A servo motor hangs sideways on a belt axis, and this housing joins the two round their shaft coupling; 180 are needed a year. From the motor's face as datum, the motor has a 112 mm square flange, a 95 mm pilot 3.5 mm high and M8 screws at ±46/±46 mm, and the axis's side face stands parallel at 63 mm, with a 37 mm bore on the same centre line behind a recess 50 mm wide and 2.5 mm deep, and M5 threads at ±25/±21 mm. The coupling is 42 mm in diameter from 10 to 61 mm and 19.6 mm beyond; its one hub comes in with the motor, already clamped on the shaft, and the rest goes in before, from the motor's side, while the housing holds the motor's 5.4 kg, with its centre about 108 mm behind the flange, and a torque of 10 N m.

The load is small: 53 N at 171 mm from the axis's face makes 9 N m. What matters is that motor and pulley line up. I mill the housing from 6061-T6 and bore all steps from the motor's side: the 95 mm pilot, 4 mm deep, the 46 mm room for the coupling and the 25 mm passage. The far end carries a 36.97 mm spigot, 7 mm long, for the 37 mm bore.

The M5 screws have to be tightened before the motor is on. An 88 mm bell, 27 mm deep, gives their heads a floor inside, and M5 x 45 screws reach 9 mm into the axis.

Behind the 34 mm thick flange the body narrows to 70 x 64 mm, which leaves at least 7 mm outside the screw holes. The coupling turns with 2 mm of room. No side window is needed, since the hub arrives clamped.

The part in build123d (millimetres):

```python
"""Coupling housing. z = 0 is the motor's face."""

import math
from build123d import *

def sin(angle):
    return math.sin(math.radians(angle))


def cos(angle):
    return math.cos(math.radians(angle))


SIDES = (-1, 1)
PITCH = {3: 0.5, 4: 0.7, 5: 0.8, 6: 1, 8: 1.25, 20: 2.5}
CLEAR = {3: 3.4, 4: 4.5, 5: 5.5, 6: 6.6, 8: 9}
DRILL_POINT = 140
LEAD_IN = 0.5
WIDTH = 90
SIDE_HOLES = [(a * 25, b * 21) for a in SIDES for b in SIDES]
DISC = 50
DISC_DEPTH = 2.5
SHOULDER_BORE = 37
NECK, NECK_RADIUS, NECK_LENGTH = (70, 64), 5, 29
MOTOR_Y, MOTOR_FLANGE, FLANGE_RADIUS, FLANGE_BEVEL = -108, 112, 8, 6
HOUSING_LENGTH = -MOTOR_Y - WIDTH / 2
PILOT, PILOT_DEPTH, BELL, BELL_DEPTH, NECK_BORE, NECK_FLOOR = 95, 4, 88, 27, 46, 1
SPIGOT, SPIGOT_SIZE, SPIGOT_BORE, SPIGOT_ROOT = 7, SHOULDER_BORE - 0.03, 25, (DISC - 1, DISC_DEPTH - 0.3)
MOTOR_BOLTS, MOTOR_THREAD = [(a * 46, b * 46) for a in SIDES for b in SIDES], 15


def facing(normal, points):
    return Locations(*[Plane(p, z_dir=normal) for p in points])


def half_section(points):
    """The section of a round piece about z, from (radius, z) corners."""
    with BuildSketch(Plane.XZ) as section:
        Polygon(*points, align=None)
    return section.sketch


class Bore(BasePartObject):
    """A hole down from its location: (diameter, depth) for each step, a lead-in at the mouth, and the drill's point if it is blind."""

    def __init__(self, *steps, lead=0, point=False):
        corners, top = [(0, 0)], 0
        for d, depth in steps:
            corners += [(d / 2 + lead, 0), (d / 2, -lead)] if lead and not top else [(d / 2, -top)]
            corners.append((d / 2, -depth))
            top = depth
        corners.append((0, -top - point * d / 2 * cos(DRILL_POINT / 2) / sin(DRILL_POINT / 2)))
        with BuildPart(mode=Mode.PRIVATE) as hole:
            revolve(half_section(corners), Axis.Z)
        super().__init__(hole.part, mode=Mode.SUBTRACT)


def tapped(d, depth):
    """A blind thread, drilled three pitches deeper."""
    Bore((d, depth), (d - PITCH[d], depth + 3 * PITCH[d]), point=True)


UP = (Align.CENTER, Align.CENTER, Align.MIN)

flange = HOUSING_LENGTH - NECK_LENGTH
with BuildPart() as housing:
    with BuildSketch():
        RectangleRounded(MOTOR_FLANGE, MOTOR_FLANGE, FLANGE_RADIUS)
    extrude(amount=flange)
    chamfer(housing.faces().sort_by(Axis.Z)[-1].edges(), FLANGE_BEVEL)
    with BuildSketch():
        RectangleRounded(*NECK, NECK_RADIUS)
    extrude(amount=HOUSING_LENGTH)
    Cylinder(SPIGOT_ROOT[0] / 2, HOUSING_LENGTH + SPIGOT_ROOT[1], align=UP)
    Cylinder(SPIGOT_SIZE / 2, HOUSING_LENGTH + SPIGOT, align=UP)
    chamfer(housing.edges().group_by(Axis.Z)[-1], LEAD_IN)
    with facing((0, 0, -1), [(0, 0, 0)]):
        Bore((PILOT, PILOT_DEPTH), (BELL, BELL_DEPTH), (NECK_BORE, HOUSING_LENGTH - NECK_FLOOR), (SPIGOT_BORE, HOUSING_LENGTH + SPIGOT), lead=LEAD_IN)
    with facing((0, 0, -1), [(x, y, 0) for x, y in MOTOR_BOLTS]):
        tapped(8, MOTOR_THREAD)
    with facing((0, 0, -1), [(x, y, 0) for x, y in SIDE_HOLES]):
        Bore((CLEAR[5], HOUSING_LENGTH))

result = housing.part
```
